A servo motor's speed generator and its position sensor must be turned together to set the timing, then locked. This part joins them to the rear shield. Datum: the shield's seat face, on the axis, rearwards positive; angles are seen from the rear.

- Shield: a bore of 84 H7, 3.5 mm deep, in front of the datum.
- Three clamps on a 105 mm circle, with 15 mm heads and 8 mm feet, press on a lip 3 mm high.
- Generator stack: steel, 74 mm across, from 6 to 18 mm. A nose 4 mm wide reaches 38.2 mm from the axis at 0 degrees. Its winding is 68 mm across and lies between 0 and 24 mm.
- Sensor board: 90 mm across, its front face at 35 mm, with three M3 screws on an 81 mm circle at 30, 150 and 270 degrees.
- Stack and board must stay in phase without adjustment. Up to 110 °C, shocks of 5 g; 5,000 a year.

It has to turn about the motor's axis without shifting sideways, so it is a turned ring. A pilot of 83.92 mm, 3 mm long, runs in the shield's bore with 0.08 mm of play. The lip is 94 mm across and 3 mm thick, and the 88 mm body behind it leaves 1 mm to the clamp heads.

The stack is shrunk into a 73.87 mm bore against a step at 6 mm. Of the 0.13 mm of interference, about 0.05 mm is left at 110 °C. The throat in front is 71 mm and clears the winding.

One broached keyway, 4.05 mm wide, takes the stack's nose. The three M3 threads for the board are placed from that keyway, so the phase between generator and sensor is made in and only the whole carrier needs setting.

6061-T6 tube is light, cuts cleanly and takes threads. The wall is 7 mm, enough for M3 with 2 mm on each side.

The part in build123d (millimetres):

```python
"""Tacho carrier. Turns in its seat to set the commutation; three clamps lock its flange. Keyway and threads keep stack and board in phase."""

import math
from build123d import *

LEAD_IN = 0.5
HOUSING_AT = 62
HOUSING_L = 184
REAR_AT = HOUSING_AT + HOUSING_L
TACHO_SEAT = (84, 66, 3.5)  # H7 diameter, face, depth
TACHO_AT = REAR_AT + TACHO_SEAT[1]
TACHO_STACK_AT = 318
TACHO_D = 74
TACHO_SHRINK = 0.13  # of the stack in the carrier, which lets go at 170 C
TACHO_NOSE = (4, 38.2, 0)  # on each lamination, it puts a tooth under each Hall latch: width, tip from the axis, angle
TACHO_KEYWAY = (4.05, 38.5)  # in the carrier: width, floor from the axis
CARRIER = (88, 94, 3, 71)  # body, flange, its thickness, throat
CARRIER_PLAY = 0.08
THIRDS = (30, 150, 270)
BOARD_AT = 347
BOARD_SCREW_R = 40.5
BOARD_THREAD = (3, 8, 10.5)
TAP_DRILL = {2.5: 2.05, 3: 2.5, 4: 3.3, 5: 4.2, 6: 5, 8: 6.8}
DRILL_POINT = 140


def slope(angle):
    return math.tan(math.radians(angle))


def section(*points):
    """Half section through the axis, from (radius, z) or (radius, z, fillet)."""
    with BuildSketch() as half:
        Polygon(*[p[:2] for p in points], align=None)
        for radius, z, blend in (p for p in points if len(p) == 3):
            fillet(half.vertices().sort_by_distance((radius, z, 0))[0], blend)
    return Plane.XZ * half.sketch


def tapped_hole(d, depth, drilled, mouth=None):
    """A blind tapped hole that enters at z = 0 and runs to -z; with a mouth it is a 60 degree centre hole."""
    core = TAP_DRILL[d] / 2
    entry = [(mouth / 2, 0), (d / 2, (d - mouth) / 2 / slope(30))] if mouth else [(d / 2, 0)]
    with BuildPart() as hole:
        revolve(section((0, 0), *entry, (d / 2, -depth), (core, -depth), (core, core / slope(DRILL_POINT / 2) - drilled), (0, -drilled)), Axis.Z)
    return hole.part


CARRIER_L, CARRIER_PILOT = BOARD_AT - TACHO_AT, (TACHO_SEAT[0] - CARRIER_PLAY) / 2
CARRIER_FRONT = [(CARRIER_PILOT - LEAD_IN, -3), (CARRIER_PILOT, LEAD_IN - 3), (CARRIER_PILOT, 0), (CARRIER[1] / 2, 0)]
CARRIER_REAR = [(CARRIER[0] / 2 - LEAD_IN, CARRIER_L), (CARRIER[0] / 2, CARRIER_L - LEAD_IN), (CARRIER[0] / 2, CARRIER[2]), (CARRIER[1] / 2, CARRIER[2])]
CARRIER_SEAT = (TACHO_D - TACHO_SHRINK) / 2
CARRIER_BORE = [(CARRIER_SEAT + LEAD_IN, CARRIER_L), (CARRIER_SEAT, CARRIER_L - 2 * LEAD_IN), (CARRIER_SEAT, TACHO_STACK_AT - TACHO_AT), (CARRIER[3] / 2, TACHO_STACK_AT - TACHO_AT), (CARRIER[3] / 2, -3)]

with BuildPart() as carrier:
    revolve(section(*CARRIER_FRONT, *CARRIER_REAR[::-1], *CARRIER_BORE), Axis.Z)
    with Locations(Rot(0, 0, TACHO_NOSE[2])):
        Box(TACHO_KEYWAY[1], TACHO_KEYWAY[0], 2 * CARRIER_L, align=(Align.MIN, Align.CENTER, Align.CENTER), mode=Mode.SUBTRACT)
    with Locations((0, 0, CARRIER_L)), PolarLocations(BOARD_SCREW_R, 3, THIRDS[0]):
        add(tapped_hole(*BOARD_THREAD), mode=Mode.SUBTRACT)

result = carrier.part
```
